When the robot swerves, its 14 kg battery must not slide sideways. The battery, a smooth plastic case 197 mm wide, is lowered from above between two chassis rails whose inner faces are 241.3 mm apart. One of your pieces fills the gap on each side, two a year in all. Datum: the rail's inner face and the middle of its height. The rail is 25.4 mm high. A slot along its middle takes double nuts, M6 at 25.4 mm pitch; each nut lies between 2.2 and 6.7 mm deep, and the slot's floor is at 8.2 mm. The case reaches well above and below the rail. The battery's sheet tray is screwed to the rail's underside and reaches under the gap, so your piece may not go lower than the rail. Reckon with 1 g sideways. No sharp edge may scratch the case.

The gap is (241.3 − 197) / 2 = 22.15 mm. A block 20 mm thick leaves 2.15 mm each side: enough to lower the battery by hand, too little for it to gather speed. The load is 14 x 9.81 = 137 N, pure compression, so a piece of 6061-T6 flat bar sawn to 82 mm does it.

It is 38 mm high and stands 12.6 mm above the rail, which spreads the push on the plastic. Its lower side is level with the rail's underside, so it stays above the tray. Its long edges are rounded to 2 mm, so the case slides past without catching; the other edges must be deburred.

Two 6.6 mm holes match the double nut. Their 11 mm counterbores are 10.5 mm deep and hide the screw heads well below the face. The 9.5 mm left under the heads lets an M6 x 16 reach 6.5 mm into the slot, clear of its floor.

The model, in build123d:

```python
"""Battery chock. Its origin lies on the rail's slot; z points at the battery, y up."""

from build123d import *

CLEAR = {2: 2.4, 3: 3.4, 4: 4.5, 5: 5.5, 6: 6.6, 8: 9}
RAIL = 25.4
HALF = RAIL / 2
CHOCK = (20, 82, 38)
CHOCK_EDGE = 2
CHOCK_GRIP = 9.5
CHOCK_COUNTERBORE = 11


def block(x, y, z, r=0, about=Axis.Z, mode=Mode.ADD):
    """A box. Each size is a (from, to) pair or a width about 0; r rounds the edges along one axis."""
    spans = [s if isinstance(s, tuple) else (-s / 2, s / 2) for s in (x, y, z)]
    with BuildPart(mode=Mode.PRIVATE) as box:
        with Locations(tuple(sum(s) / 2 for s in spans)):
            Box(*(abs(b - a) for a, b in spans))
        if r:
            fillet(box.edges().filter_by(about), r)
    add(box.part, mode=mode)


thick, length, high = CHOCK
with BuildPart() as part:
    block(length, (-HALF, high - HALF), (0, thick), CHOCK_EDGE, Axis.X)
    with Locations((0, 0, thick)), GridLocations(RAIL, 0, 2, 1):
        CounterBoreHole(CLEAR[6] / 2, CHOCK_COUNTERBORE / 2, thick - CHOCK_GRIP)

result = part.part
```
